- Joins head, fingers and grip of a handheld gripper. Datum: top face z 0; x from the middle, y rearward from the head's face.
- Finger bearings, 17 x 5, at (±18, −2), undersides at z −4; up to 710 N sideways. Guide posts, 4.5, at (±6.72, −6.10).
- 3 mm pins: stops (±16.87, 10.95), spring anchor (−7.75, −12.5), bridge dowels (±31, 2.5). Bridge screws M3: (±31, −4), (±31, 9).
- Head above: 2.5 dowels (±49, 34.75); M2.5 screws from below (±50.5, 30), (±50.5, 39.5), (0, −17.7). Footprint 66 wide at y −22, 112 from y 16.5 to 47.
- Grip below: M3 screws from above (±12, 22.5), (±19.5, 39); lugs 28.1 wide, y 28.15 to 43.35, with a 13.5 wide trigger swinging out rearward; lead collar 9.4 at (0, 16).
- Links swing below z −5.7.
- 200 a year, dry rooms.

Everything is located from this plate, so the bearing, post and dowel holes must agree with each other. I mill it from 6061 and finish those holes in one set-up from above, then plug them and anodise it. Left open, a 10 µm film would narrow each hole by about 0.01 mm and double the bearings' press of 0.01 mm.

At 5 mm thick it clears the links by 0.7 mm. The bearing seats are 4 mm deep and end on a 1 mm ledge with a 14.5 mm hole, which carries only the outer ring. At 710 N the seat sees 710 / (17 x 4) = 10 MPa. Between each seat and its guide post 1.25 mm of metal remains.

One window takes the grip's lugs, and a narrower slot through the rear edge lets the trigger swing out. Screws from below and above are countersunk, so both faces stay flat for their neighbours. Where nothing is fastened, pockets 3.5 mm deep from the top leave a 1.5 mm floor and save weight in the hand.

The part in build123d (millimetres):

```python
"""Base plate."""

import math
from typing import NamedTuple
from build123d import *

def polar(r, degrees, centre=(0, 0)):
    return (centre[0] + r * math.cos(math.radians(degrees)), centre[1] + r * math.sin(math.radians(degrees)))


def both(*points):
    """Each point and its twin across x = 0."""
    return [(side * x, *rest) for x, *rest in points for side in (1, -1)]


class Holes(NamedTuple):
    """Like holes: the middles of their mouths, the way they go in, and how they are finished."""
    name: str
    mouths: list
    along: tuple
    d: float
    depth: float
    kind: str = "drill"  # drill, flat (flat floor), ream, tap or bore
    blind: bool = False
    sink: float = 0  # 90 degree countersink or lead-in, across


UP = (0, 0, 1)
DOWN = (0, 0, -1)
PITCH = {2: 0.4, 2.5: 0.45, 3: 0.5}
DRILL_POINT = 140
REAMING_STOCK = 0.2
PRESS = 0.02
BEARING_PRESS = 0.01
DOWEL = 2.5
HALF_WIDTH = 56
HEAD_DEPTH = 52
REAR_CHAMFER = 5
CHIN_FRONT = -22
CHIN_HALF = 33
CHIN_RADIUS = 7
CHEEK_Y = 16.5
CHIN_SCREW = (0, -17.7)
FOOT_SCREWS, FOOT_DOWELS = both((50.5, 30), (50.5, 39.5)), both((49, 34.75))
BASE_THICK, BASE_REAR = 5, HEAD_DEPTH - REAR_CHAMFER
MODULE = 1
TEETH = 36
ROOT = (MODULE * TEETH / 2, -2)
LINK_LENGTH, OPEN_ANGLE = 80, 48  # the angle is taken from straight ahead
GUIDE_OFFSET, GUIDE_ANGLE, POST_D = 12, 200, 4.5  # guide pivots from the main pivots of the right finger
PIN = 3
STOP_RADIUS = 13
STOP_ANGLE = 95
LOWER_BEARING = (7, 17, 5)
LOWER_SEAT = -4
BRIDGE_SCREWS = both((31, -4), (31, 9))
BRIDGE_DOWELS = both((31, 2.5))
BASE_FLOOR, LEAD_HOLE, LEAD_COLLAR = 1.5, (0, 16), 10
SPRING_WIRE = 1.5
SPRING_RADIUS = 8
SPRING_FIXED_LEG = 12.5
GRIP_SCREWS = both((12, 22.5), (19.5, 39))
PIVOT_BUSH = (5.5, 4, 9.5, 0.75)
LUG_WINDOW = (14.2, 28, 43.5)
TRIGGER_WIDTH = 12
LINK_ANGLE = OPEN_ANGLE - 90
KNUCKLE = polar(LINK_LENGTH, LINK_ANGLE, ROOT)
GUIDE_ROOT, GUIDE_TIP = (polar(GUIDE_OFFSET, GUIDE_ANGLE, centre) for centre in (ROOT, KNUCKLE))
STOP_PIN = polar(STOP_RADIUS, STOP_ANGLE, ROOT)
SPRING_ANCHOR = (SPRING_RADIUS + (SPRING_WIRE + PIN) / 2 - ROOT[0], ROOT[1] - SPRING_FIXED_LEG + 2)
TRIGGER_ROOM = TRIGGER_WIDTH / 2 + PIVOT_BUSH[3] + 0.1


def eased(face, *corners):
    """The face with its corners nearest to each (x, y, radius) rounded."""
    for x, y, radius in corners:
        face = face.fillet_2d(radius, [face.vertices().sort_by_distance((x, y, 0))[0]])
    return face


def outline(*corners):
    """A polygon through (x, y), or (x, y, radius) where the corner is rounded."""
    face = Face(Wire.make_polygon([c[:2] for c in corners]))
    return eased(face if face.normal_at().Z > 0 else -face, *(c for c in corners if len(c) > 2))


def symmetric(*right):
    return outline(*right, *((-x, *rest) for x, *rest in reversed(right)))


def window(x0, y0, x1, y1, radius):
    return outline((x0, y0, radius), (x1, y0, radius), (x1, y1, radius), (x0, y1, radius))


def turned(*profile):
    """The half section of a round piece, (radius, z), ready to revolve about z."""
    return Plane.XZ * outline(*profile)


def core_of(holes):
    """Diameter and depth of the drilled hole that a tap or reamer follows."""
    if holes.kind == "tap":
        return holes.d - PITCH[holes.d], holes.depth + 2 * PITCH[holes.d]
    if holes.kind == "ream":
        return round(holes.d - REAMING_STOCK, 1), holes.depth + 0.7
    return holes.d, holes.depth


def drill(*groups):
    """Cuts groups of holes out of the part that is being built."""
    for holes in groups:
        r, lead = holes.d / 2, max(holes.sink - holes.d, 0) / 2
        section = [(0, 0), (r + lead, 0), *([(r, lead)] if lead else []), (r, holes.depth), (0, holes.depth)]
        if holes.blind:
            core, depth = core_of(holes)
            pilot = [(core / 2, holes.depth), (core / 2, depth)] if core < holes.d else []
            section[-1:] = [*pilot, (0, depth + core / 2 / math.tan(math.radians(DRILL_POINT / 2)))]
        cutter = Solid.revolve(turned(*section), 360, Axis.Z)
        add([Plane(mouth, z_dir=holes.along) * cutter for mouth in holes.mouths], mode=Mode.SUBTRACT)


def at_z(points, z):
    return [(x, y, z) for x, y in points]


BASE_HOLES = [
    Holes("bearing seats", at_z(both(ROOT), 0), DOWN, LOWER_BEARING[1] - BEARING_PRESS, -LOWER_SEAT, "bore", sink=LOWER_BEARING[1] + 0.6),
    Holes("shaft holes", at_z(both(ROOT), LOWER_SEAT), DOWN, LOWER_BEARING[1] - 2.5, BASE_THICK + LOWER_SEAT, "flat"),
    Holes("guide posts", at_z(both(GUIDE_ROOT), 0), DOWN, POST_D, BASE_THICK, "ream", sink=POST_D + 0.6),
    Holes("pins and dowels", at_z([*both(STOP_PIN), *BRIDGE_DOWELS, SPRING_ANCHOR], 0), DOWN, 3 - PRESS, BASE_THICK, "ream", sink=3.6),
    Holes("head dowels", at_z(FOOT_DOWELS, 0), DOWN, DOWEL - PRESS, BASE_THICK, "ream", sink=DOWEL + 0.5),
    Holes("bridge screws", at_z(BRIDGE_SCREWS, 0), DOWN, 3, BASE_THICK, "tap"),
    Holes("grip screws", at_z(GRIP_SCREWS, 0), DOWN, 3.4, BASE_THICK, sink=6.8),
    Holes("leads", [(*LEAD_HOLE, 0)], DOWN, LEAD_COLLAR, BASE_THICK),
    Holes("head screws", at_z([*FOOT_SCREWS, CHIN_SCREW], -BASE_THICK), UP, 2.9, BASE_THICK, sink=5.7),
]

with BuildPart() as base:
    extrude(symmetric((CHIN_HALF, CHIN_FRONT, CHIN_RADIUS), (HALF_WIDTH, CHEEK_Y, 3), (HALF_WIDTH, BASE_REAR, 1.5)), -BASE_THICK)
    with BuildSketch():  # for the grip's lugs and the trigger
        half, near, far = LUG_WINDOW
        add(window(-half, near, half, far, 3.2))
        add(window(-TRIGGER_ROOM, near - 2, TRIGGER_ROOM, BASE_REAR + 5, 3.2))
    extrude(amount=-BASE_THICK, mode=Mode.SUBTRACT)
    with BuildSketch():  # pockets that save weight
        add(outline((17.5, 14.5, 3.2), (36, 14.5, 2), (36, 2, 3.2), (44.5, 2, 3.2), (52.5, 15.5, 3.2), (52.5, 25.5, 3.2), (45.5, 25.5, 2), (45.5, 44.5, 3.2), (24.5, 44.5, 3.2),
                    (24.5, 34, 2), (17.5, 34, 3.2)))
        add(window(11, -19, 31, -12.3, 3.2))
        mirror(about=Plane.YZ)
    extrude(amount=BASE_FLOOR - BASE_THICK, mode=Mode.SUBTRACT)
    drill(*BASE_HOLES)

result = base.part
```
